Inside a robot's dry chassis, a computer, two converters and a control board, about 1 kg together, need a common support of at most 0.6 kg. From a point midway between the front two supports (x forward, y left, mm), M5 supports stand at (0, ±36), (−88, ±36) and (−206, ±135), and a wall rises at x = 24.8, with side walls at y ±172.8. The units take M4 screws at (−130, −70; 50, 134), (−165; −135, −49) and (−44; −36, 28), and the board takes M3 at (−95, 5; −133, −63), 10 mm up; a cable bundle climbs through a 76 mm grommet hole at (−158, 0). The year's need is 500.

With the area set by four units side by side, the weight limit picks the metal. A tray of 225 × 296 mm in 2.3 mm sheet weighs about 0.4 kg in aluminium and 1.2 kg in steel. Thinner steel of the same stiffness, 1.6 mm, would still weigh about 0.8 kg. I laser cut it from 5052, which folds well, and leave it bare in the dry chassis.

The supports are in the middle and at the rear corners, so the front corners hang 112 mm outside the nearest pillar. A 16 mm lip turned up along each side stiffens these edges and carries them back toward the rear supports. Front and rear stay open for plugs and leads.

M4 press nuts hold the units and pressed standoffs the board, so everything is fitted from above before the shelf goes in. The front edge stops about 13 mm short of the wall, and leads drop through that gap. Clearance holes of 5.5 mm take up small errors between the six supports.

The model, in CadQuery:

```python
"""Shelf.

x and y are the brief's; z counts from the floor, and the shelf lies on its supports at z = 218.04.
"""

import cadquery as cq

T_BOX = 2.28
T_BASE = 3.04
BOX_BEND_R = 2.5  # inside radius
CLEAR = {3: 3.4, 4: 4.5, 5: 5.5, 6: 6.6}  # clearance holes
CLINCH = {3: 4.2, 4: 5.4, 5: 6.4}  # holes for self-clinching nuts
STANDOFF = {3: 4.2, 5: 7.1}  # holes for self-clinching standoffs
BASE_Z = 95  # underside of the base plate, and the castors' height
BASE_TOP = BASE_Z + T_BASE
BRIDGE_Z = BASE_TOP + 98  # underside
PILLAR_H, PILLARS = 22, [(x, y) for x in (-88, 0) for y in (-36, 36)]
SHELF_X0, SHELF_X1, SHELF_HALF_W, SHELF_LIP = -213, 12, 148, 16
LEGS = [(-206, y) for y in (-135, 135)]  # under the shelf's rear corners
SHELF_Z = BRIDGE_Z + PILLAR_H
SHELF_TOP = SHELF_Z + T_BOX
SHELF_WINDOW_AT = (-158, 0)
SHELF_WINDOW = 76
EAR = 12  # the bought units' fixing flanges
COMPUTER = ((-100, 92, SHELF_TOP), (110, 72, 42), (-30, 30))
BOOSTER = ((-165, -92, SHELF_TOP), (62, 74, 32), (0,))
BUCK = ((-44, -4, SHELF_TOP), (50, 52, 22), (0,))
BOARD_MARGIN = 5
CONTROL_BOARD = (110, 80)
CONTROL_AT = (-45, -98)
SIDES = (1, -1)  # left, right


def corners(length, width):
    return [(x * length / 2, y * width / 2) for x in SIDES for y in SIDES]


def shifted(points, by):
    return [(x + by[0], y + by[1]) for x, y in points]


def board_holes(size):
    return corners(size[0] - 2 * BOARD_MARGIN, size[1] - 2 * BOARD_MARGIN)


def unit_screws(*units):
    return [(x + dx, y + side * (size[1] + EAR) / 2) for (x, y, _), size, row in units for side in SIDES for dx in row]


SHELF_UNIT_SCREWS = unit_screws(COMPUTER, BOOSTER, BUCK)
CONTROL_STANDOFFS = shifted(board_holes(CONTROL_BOARD), CONTROL_AT)


def trough(half_width, bottom, top, radius):
    """A block as long as the shelf, with its lower long edges rounded."""
    return (
        cq.Workplane("XY", origin=(SHELF_X0, 0, bottom))
        .box(SHELF_X1 - SHELF_X0, 2 * half_width, top - bottom, centered=(False, True, False))
        .edges("|X and <Z")
        .fillet(radius)
    )


lip = SHELF_Z + SHELF_LIP
channel = trough(SHELF_HALF_W, SHELF_Z, lip, BOX_BEND_R + T_BOX).cut(
    trough(SHELF_HALF_W - T_BOX, SHELF_TOP, lip, BOX_BEND_R)
)

shelf = (
    channel.copyWorkplane(cq.Workplane("XY", origin=(0, 0, SHELF_TOP)))
    .pushPoints([SHELF_WINDOW_AT])
    .hole(SHELF_WINDOW)
    .pushPoints(PILLARS + LEGS)
    .hole(CLEAR[5])
    .pushPoints(SHELF_UNIT_SCREWS)
    .hole(CLINCH[4])
    .pushPoints(CONTROL_STANDOFFS)
    .hole(STANDOFF[3])
)

result = shelf
```
